This oil-filled case joins a robot's elbow housing to its reducer and holds the motor and a spur stage.

Datum: the housing's face on the elbow axis; x forward, y up, z outward.
- Housing: six M8 threads at (±56, 62), (±55, 102), (±54, 142); 6 mm dowels at (56, 82), (−55, 122).
- Reducer seat at z = 51: spigot Ø124 × 26, sixteen M6 on Ø135.
- Wheel: tip Ø123, z 10.5 to 23.5; its shaft's 24 × 5 bearing starts at z = 4.5, with a 28 × 4 sealing cap behind.
- Motor on z = 0 at y = 93: spigot Ø70, four M5 on Ø90. Pinion tip Ø69, to z = 23.5; end screw, Ø24, to 31.5.
- At radius 88: on z = 51, a stop with a 10 mm dowel at 13° and M6 screws 8.7° either side; from z = 0, an M6 × 50 gauge at 245°.
- Cable bracket: M5 at (86, 7), (86, 25), on z = 0.
- Torque 612 N m. Bores true within 0.04 mm.
- 1,000 yearly; modest tooling.

The outline is a band round the reducer, the motor's corners and the side fixings. A sand casting in A356-T6 gives that shape for the price of a pattern, with 1.2° draft from the reducer's face.

One Ø124 bore, 42 mm deep, takes both the reducer's spigot and the wheel, with 0.5 mm round the teeth. It leaves a 9 mm floor for the bearing. The motor's Ø70 bore enters 25 mm from the other side. The radii add up to 97 mm over 93 mm centres, so the bores break into each other where the teeth mesh. A Ø30 relief, 36 mm deep, clears the pinion's end screw.

A cored pocket, 76 × 28 × 17 mm, thins the heavy metal behind the motor's seat. The six M8 heads are sunk 10 mm. At 612 N m the worst screw carries about 1.7 kN sideways, which friction holds. Two M10 × 1 ports serve for oil.

CAD program (CadQuery, mm):

```python
"""A3 gear case."""

import math
import cadquery as cq


def up(z):
    return cq.Location((0, 0, z))


def below(x=0, y=0):
    """A seat on the motor's face, its z pointing out of the metal."""
    return cq.Location((x, y, 0), (1, 0, 0), 180)


def polar(r, angle):
    return r * math.cos(math.radians(angle)), r * math.sin(math.radians(angle))


def radial(r, angle, z):
    return cq.Location((0, 0, 0), (0, 0, 1), angle) * cq.Location((r, 0, z), (0, 1, 0), 90)


def ring(d, count, start=0):
    return [polar(d / 2, start + k * 360 / count) for k in range(count)]


def corners(x, y):
    return [(x, y), (-x, y), (-x, -y), (x, -y)]


def on(seat, points):
    return [seat * cq.Location((x, y, 0)) for x, y in points]


A3_LIMITS = (-137, 163)
PITCH = {5: 0.8, 6: 1}
TAP_DRILL = {5: 4.2, 6: 5}
CLEAR = {8: 9}
LEAD_IN = 0.5
DOWEL_PLAY = 0.02
OIL_M = 10
DOWEL_D = 10
DOWEL_L = 24
GAUGE_THREAD = 8
GEAR_SPIGOT_D, GEAR_CASE_HOLES = 124, ring(135, 16, 11.25)
MOTOR_SPIGOT_D, MOTOR_HOLES = 70, ring(90, 4, 45)
A3_MODULE, WHEEL_TEETH, PINION_TEETH = 1.5, 80, 44
PINION_WIDTH, PINION_HUB = 14, 7.5  # a pinion slides on, and an end screw clamps its hub to the shaft's shoulder
PINION_ROOM = 1.5
SHOULDER = 2
A3_CENTRES = A3_MODULE * (WHEEL_TEETH + PINION_TEETH) / 2
WHEEL_BEARING_D = 24
END_CAP_D, END_CAP_WIDTH = 28, 4  # it shuts the wheel bearing's bore
PLUG_THREAD = 17
CASE_T = 51
CASE_LOBES = [(0, 0, 74), (88, 2, 12), (80, 42, 12), (54, 142, 14), (-54, 142, 14)]
CASE_SCREWS = [(side * x, y) for side in (-1, 1) for x, y in ((56, 62), (55, 102), (54, 142))]
CASE_DOWELS = [(56, 82), (-55, 122)]
CASE_GRIP = 41
CASE_DRAFT, CASE_POCKET, CASE_POCKET_Y, CASE_POCKET_DEPTH = 1.2, (76, 28, 8), 131, 17
POCKET_DRAFT = 3
CASE_FLOOR, CASE_PLUGS = 9, [radial(74, a, 18) for a in (180, 270)]
A3_STOP_R = 88
A3_MASTER = 65
A3_STOP_HOLES = [polar(A3_STOP_R, -8.7), polar(A3_STOP_R, 8.7)]
A3_STOP_SEAT = up(CASE_T) * cq.Location((0, 0, 0), (0, 0, 1), sum(A3_LIMITS) / 2)
CLIP_SEAT = below(86, 16)
CLIP_SCREWS = [(0, -9), (0, 9)]


def lobed(lobes, z):
    """The band round circles (x, y, radius) at height z; they are listed anticlockwise."""
    pairs = list(zip(lobes, lobes[1:] + lobes[:1]))
    ways = [math.degrees(math.atan2(b[1] - a[1], b[0] - a[0]) - math.acos((a[2] - b[2]) / math.dist(a[:2], b[:2]))) for a, b in pairs]
    edges = []
    for (a, b), way, following in zip(pairs, ways, ways[1:] + ways[:1]):
        start, *arc = (cq.Vector(c[0], c[1], z) + cq.Vector(*polar(c[2], w)) for c, w in (
            (a, way), (b, way), (b, way + (following - way) % 360 / 2), (b, following)))
        edges += [cq.Edge.makeLine(start, arc[0]), cq.Edge.makeThreePointArc(*arc)]
    return cq.Wire.assembleEdges(edges)


def case_outline(z):
    """The drafted outline at height z, with the stop cartridge's lobe blended in."""
    inset = (CASE_T + 3 - z) * math.tan(math.radians(CASE_DRAFT))
    angle = 180 + A3_MASTER
    cartridge = [(*polar(A3_STOP_R, angle), 8 - inset), (*polar(A3_STOP_R - 30, angle), 14 - inset)]
    case = cq.Face.makeFromWires(lobed([(x, y, r - inset) for x, y, r in CASE_LOBES], z))
    face = case.fuse(cq.Face.makeFromWires(lobed(cartridge, z))).clean().Faces()[0]
    root = cq.Vector(*polar(A3_STOP_R - 15, angle), z)
    notches = sorted(face.Vertices(), key=lambda v: (v.Center() - root).Length)[:2]
    return face.fillet2D(9 + inset, notches).outerWire()


def pocket_outline(z):
    inset = (CASE_T + 3 - z) * math.tan(math.radians(POCKET_DRAFT))
    width, height, radius = CASE_POCKET
    return lobed([(x, CASE_POCKET_Y + y, radius - inset) for x, y in corners(width / 2 - radius, height / 2 - radius)], z)


def gear_case_casting():
    """Drafted from the gear's face."""
    case = cq.Workplane(obj=cq.Solid.makeLoft([case_outline(0), case_outline(CASE_T)]))
    pocket = cq.Workplane(obj=cq.Solid.makeLoft([pocket_outline(CASE_T - CASE_POCKET_DEPTH), pocket_outline(CASE_T + 3)]))
    return case.cut(pocket.faces("<Z").edges().fillet(4))


def sunk(profile, seats):
    tool = cq.Workplane("XZ").polyline(profile).close().revolve(360, (0, 0, 0), (0, 1, 0)).val()
    return cq.Workplane().newObject([tool.moved(seat) for seat in seats])


def drilled(seats, d, depth, above=0):
    return sunk([(0, above), (d / 2, above), (d / 2, -depth), (0, -depth)], seats)


def bored(seat, d, depth):
    """A seat for a spigot, bearing or seal, with its lead-in."""
    return sunk([(0, 0), (d / 2 + LEAD_IN, 0), (d / 2, -LEAD_IN), (d / 2, -depth), (0, -depth)], [seat])


def reamed(seats, d, depth):
    """Blind dowel holes; the drill goes on past the reamer."""
    return sunk([(0, 0), (d / 2, 0), (d / 2, -depth), (d / 2 - 0.1, -depth), (d / 2 - 0.1, -depth - 1), (0, -depth - 1 - 0.3 * (d - 0.2))], seats)


def tapped(seats, m, depth):
    """Blind threads, with the tap drill's run-out and point."""
    core, deep = TAP_DRILL[m] / 2, depth + 2 * PITCH[m]
    return sunk([(0, 0), (m / 2, 0), (m / 2, -depth), (core, -depth), (core, -deep), (0, -deep - 0.6 * core)], seats)


A3_CARTRIDGE = below(*polar(A3_STOP_R, 180 + A3_MASTER))
A3_MOTOR_SEAT = below(0, A3_CENTRES)
A3_GEAR_BORE = up(CASE_T), GEAR_SPIGOT_D, CASE_T - CASE_FLOOR
A3_MOTOR_BORE = A3_MOTOR_SEAT, MOTOR_SPIGOT_D, SHOULDER + PINION_HUB + PINION_WIDTH + PINION_ROOM
A3_BEARING_BORE = up(CASE_FLOOR), WHEEL_BEARING_D, CASE_FLOOR  # H7, bored with the motor's seat: the outer ring slides in
END_CAP_BORE = below(), END_CAP_D, END_CAP_WIDTH

part = gear_case_casting()

# gauge hole
part = part.cut(drilled([A3_CARTRIDGE], TAP_DRILL[6], CASE_T))
part = part.cut(drilled([A3_CARTRIDGE], 6, GAUGE_THREAD))

part = part.cut(reamed(on(A3_STOP_SEAT, [(A3_STOP_R, 0)]), DOWEL_D, DOWEL_L / 2))
for bore in (A3_GEAR_BORE, A3_BEARING_BORE, END_CAP_BORE, A3_MOTOR_BORE):
    part = part.cut(bored(*bore))

# pinion relief
part = part.cut(drilled([A3_MOTOR_SEAT], 30, 36))

# case screws and dowels
part = part.cut(drilled(on(up(CASE_T), CASE_SCREWS), 15, CASE_T - CASE_GRIP))
part = part.cut(drilled(on(up(CASE_T), CASE_SCREWS), CLEAR[8], CASE_T))
part = part.cut(reamed([below(*p) for p in CASE_DOWELS], 6 + DOWEL_PLAY, 12))

# threads
part = part.cut(tapped(on(up(CASE_T), GEAR_CASE_HOLES) + on(A3_STOP_SEAT, A3_STOP_HOLES), 6, 15))
part = part.cut(tapped(on(A3_MOTOR_SEAT, MOTOR_HOLES) + on(CLIP_SEAT, CLIP_SCREWS), 5, 14))
part = part.cut(drilled(CASE_PLUGS, OIL_M, PLUG_THREAD, above=1))

result = part
```
